Fingers and loose wire must be kept out of a slow gear pair under a welding machine's turning plate. Design the wall that surrounds the gears.

1. The gear is 184 mm across its tips and turns about the spindle. The pinion is 44 mm across, with its axis 110 mm from the spindle.
2. The wall's lower edge is level with the top of a flat deck. The deck is only about 90 mm wide and lies under the wall only at the pinion's end; elsewhere the floor (4), which is screwed to the deck, carries the wall. The gears' tops are 19 mm above the deck.
3. The turning plate, 280 mm across and centred on the spindle, has its underside 23 mm above the deck. It must cover the wall from above without touching it.
4. A flat sheet-steel floor will be joined inside the wall.
5. Grease and weld spatter are present. There is no load beyond a knock.
6. Quantity: 60 a year.

A deep-drawn cover would need a tool that 60 a year cannot repay. A strip of 2 mm DC01 takes its place, drawn 22.5 mm wide. It is laser-cut, rolled round both gears and closed with one weld in the middle of a straight, where the ends meet flat.

A height of 20 mm would stand 1 mm above the gears and leave 3 mm under the turning plate. That stops a finger, but not a loose end of welding wire, which is about 1 mm thick. The wall is therefore 22.5 mm high: the 0.5 mm left under the plate stops wire of 0.8 mm and more, and welding wire is seldom thinner. Joining the floor can warp the wall, so the strip is cut 23 mm wide and its top edge then dressed down to 22.5 mm above the deck. The plate must turn once round by hand without touching it.

In plan the outside is two arcs, of 108 and 28 mm radius, joined by tangents. Inside, that leaves 14 mm round the gear and 4 mm round the pinion. The small end reaches 138 mm from the spindle, so the plate, at 140 mm, still covers it. The tightest inner bend is 26 mm, thirteen times the thickness, which soft sheet takes easily. The strip's length at mid-thickness is about 702 mm.

The model, in build123d:

```python
"""Guard band."""

import math
from build123d import *

MODULE = 2
GEAR_TEETH = 90
PINION_TEETH = 20
PINION_X = -MODULE * (GEAR_TEETH + PINION_TEETH) / 2
GUARD_R, LOBE_R, GUARD_H, GUARD_T = 108, 28, 22.5, 2  # the strip is cut 23 wide, and dressed to this height once the floor is in
UP = (0, 0, 1)
CUT, SIDES = Mode.SUBTRACT, (-1, 1)


def polar(r, angle):
    return r * math.cos(math.radians(angle)), r * math.sin(math.radians(angle))


GUARD_TANGENT = 180 - math.degrees(math.acos((GUARD_R - LOBE_R) / -PINION_X))  # where the straight leaves the large arc


def guard_outline(inset):
    (x, y), (u, v) = polar(GUARD_R - inset, GUARD_TANGENT), polar(LOBE_R - inset, GUARD_TANGENT)
    with BuildSketch(mode=Mode.PRIVATE) as outline:
        with BuildLine():
            ThreePointArc((x, -y), (GUARD_R - inset, 0), (x, y))
            ThreePointArc((PINION_X + u, v), (PINION_X - LOBE_R + inset, 0), (PINION_X + u, -v))
            for s in SIDES:
                Line((x, s * y), (PINION_X + u, s * v))
        make_face()
    return outline.sketch


with BuildPart() as band:
    extrude(guard_outline(0), GUARD_H, dir=UP)
    extrude(guard_outline(GUARD_T), GUARD_H, dir=UP, mode=CUT)

result = band.part
```
